A floor robot's brush roller lies in a tunnel that is open below. We need the frame that keeps it in and keeps rugs and cables out, and the owner must remove it by hand to clear hair.

Datum: the roller's middle, x along its axis, z from the floor, mm. The axis is at z 19, and the bristles reach a radius of 19.8 but leave rings 3.6 wide free at x ±25. The tunnel's legs end at z 8, at y ±21 to 23 and x ±80.5 to 82.5. Outside them, ledges 11 wide face upward at z 19, y ±23.8, x ±62. At one end a pocket 15.5 wide, open below, runs through the leg and out to x 94.5; its 2 mm walls end at z 8 too. In it a 15 mm square bearing block, x 75.5 to 88, drops out unless held up and in. A rubber lip, 7 x 150, is bonded under the rear edge. A snagged rug pulls the roller down with 5 N; a sill can press 30 N upward. Yearly: 50,000.

The guard is a flat ABS frame, 2.4 mm thick, from z 5.6 to 8, which lies against the tunnel's legs so that a sill's push goes straight into them. Three mouths, 34 mm wide, let the bristles through. The two bars between them are 3 mm wide and run in the free rings. If each takes a quarter of the 30 N, 7.5 x 34.4 / 4 = 65 N mm over 2.8 mm³ gives 23 MPa.

Four latches reach up to the ledges and bite 0.6 mm. Each is 1.5 mm thick at its root and about 11.7 mm long, so it bends with 1% strain, which ABS stands many times. The barbs are ramped on both sides, so a hand pulls the guard off.

A rib holds the bearing block up, and a low wall holds it in. The piece is injection moulded; openings beneath the barbs let the mould's steel through, so no slides are needed.

The part in CadQuery (millimetres):

```python
"""Roller guard."""

import cadquery as cq

ROLLER_D = 38
ROLLER_Z = ROLLER_D / 2
BAR_X = 25
TUNNEL_R, TUNNEL_X, TUNNEL_T, TUNNEL_Z = 21, 80.5, 2, 8
BLOCK_W, BLOCK_X, POCKET_X = 15, (75.5, 88), 94.5
GUARD_T, CLIP_X, CLIP_W = 2.4, 62, 10
GUARD_SKIRT = TUNNEL_R + TUNNEL_T + 1
BARB_Z = ROLLER_Z + 0.65


def drafted(x0, x1, y0, y1, z0, z1, draft=1, r=0):
    """The rectangle at z0, extruded to z1, its sides leaning in by the draft."""
    sketch = cq.Sketch().rect(x1 - x0, y1 - y0)
    if r:
        sketch = sketch.vertices().fillet(r)
    return (
        cq.Workplane("XY", origin=((x0 + x1) / 2, (y0 + y1) / 2, z0))
        .placeSketch(sketch)
        .extrude(z1 - z0, taper=draft)
    )


z0, skirt = TUNNEL_Z - GUARD_T, GUARD_SKIRT

guard = drafted(-TUNNEL_X - 2, TUNNEL_X + 2, -skirt - 2.6, skirt + 2.6, TUNNEL_Z, z0, 3, r=3)
guard = guard.union(drafted(0, POCKET_X + 2, -10, 10, TUNNEL_Z, z0, 3, r=2))
for x0, x1 in zip((-78, -BAR_X, BAR_X), (-BAR_X, BAR_X, 78)):
    guard = guard.cut(drafted(x0 + 1.5, x1 - 1.5, -17.2, 17.2, TUNNEL_Z, z0, -3, r=2))

guard = guard.union(
    drafted(BLOCK_X[0] + 5, BLOCK_X[1] + 1, -1, 1, TUNNEL_Z, ROLLER_Z - BLOCK_W / 2 - 0.1)
)  # holds the bearing block up
guard = guard.union(drafted(BLOCK_X[1] + 0.1, BLOCK_X[1] + 2.1, -6, 6, TUNNEL_Z, ROLLER_Z + 1))  # and in

# The steel that moulds a latch's barb passes here.
clip_windows = (
    cq.Workplane("XY", origin=(0, 0, z0))
    .rarray(2 * CLIP_X, 2 * (skirt - 0.75), 2, 2)
    .rect(CLIP_W + 1, 1.5)
    .extrude(GUARD_T)
)
guard = guard.cut(clip_windows)

# four barbs with a ramp on both sides: the guard holds 35 N, and is pulled off end by end
hook = (
    cq.Workplane("YZ")
    .polyline([
        (skirt, TUNNEL_Z - 1),
        (skirt + 1.5, TUNNEL_Z - 1),
        (skirt + 1.1, BARB_Z + 2),
        (skirt + 0.1, BARB_Z + 2),
        (skirt - 0.8, BARB_Z + 0.4),
        (skirt - 0.8, BARB_Z),
        (skirt - 0.1, BARB_Z - 0.7),
    ])
    .close()
    .extrude(CLIP_W, both=True)
    .intersect(drafted(-CLIP_W / 2, CLIP_W / 2, 0, 40, z0, 30))
)
for turn in (0, 180):
    for x in (CLIP_X, -CLIP_X):
        guard = guard.union(hook.translate((x, 0, 0)).rotate((0, 0, 0), (0, 0, 1), turn))

result = guard
```
